If a robot's slewing axis runs away, this part must catch it, from either side. The drive has been cut by then, and the moving arm carries about 310 J.

Heights are from the mouth of an upright bore in the cast iron base. The bore is 25 H7 and reamed 51 mm deep. Above it is an open pocket, 62 mm wide along the blow and 34 mm high. A lug on the turret strikes between 37 and 49 mm up, centred at 43. The turret's underside passes at 50 mm.

Keep the force on the lug below 25 kN; the blow has to be softened here. The part may be spent in one overrun, but it must not break off or work loose. It lives in a dry, dusty room. We need 1,500 a year.

A rigid stop would pass the whole shock to the lug, so I let this one bend. Mild steel S235 yields early and stretches far before it breaks.

At 25 mm diameter the plastic moment is 25³/6 × about 330 MPa = 860 N m. With a 43 mm lever that is 20 kN, under the 25 allowed. The pocket leaves (62 − 25)/2 = 18.5 mm to each side, and 20 kN over that distance takes 370 J, more than the 310 that arrive.

The pin is a plain cylinder 92 mm long: 44 mm in the bore and 48 mm above it, which covers nearly all of the lug's face and clears the turret by 2 mm. It is turned from bar and ground to 25.03 mm for a press fit, so no screw weakens the section that bends. A 1 mm chamfer at each end leads it in. Paint protects what stands free.

The model, in CadQuery:

```python
"""Stop pin. Its z is counted from the underside of the base; the bore's mouth lies at z = 108."""

import cadquery as cq

STOP_PIN_D = 25
STOP_PIN_Z = (64, 156)

result = (
    cq.Workplane("XY", origin=(0, 0, STOP_PIN_Z[0]))
    .circle((STOP_PIN_D + 0.03) / 2)  # p6
    .extrude(STOP_PIN_Z[1] - STOP_PIN_Z[0])
    .faces("<Z or >Z")
    .edges()
    .chamfer(1)
)
```
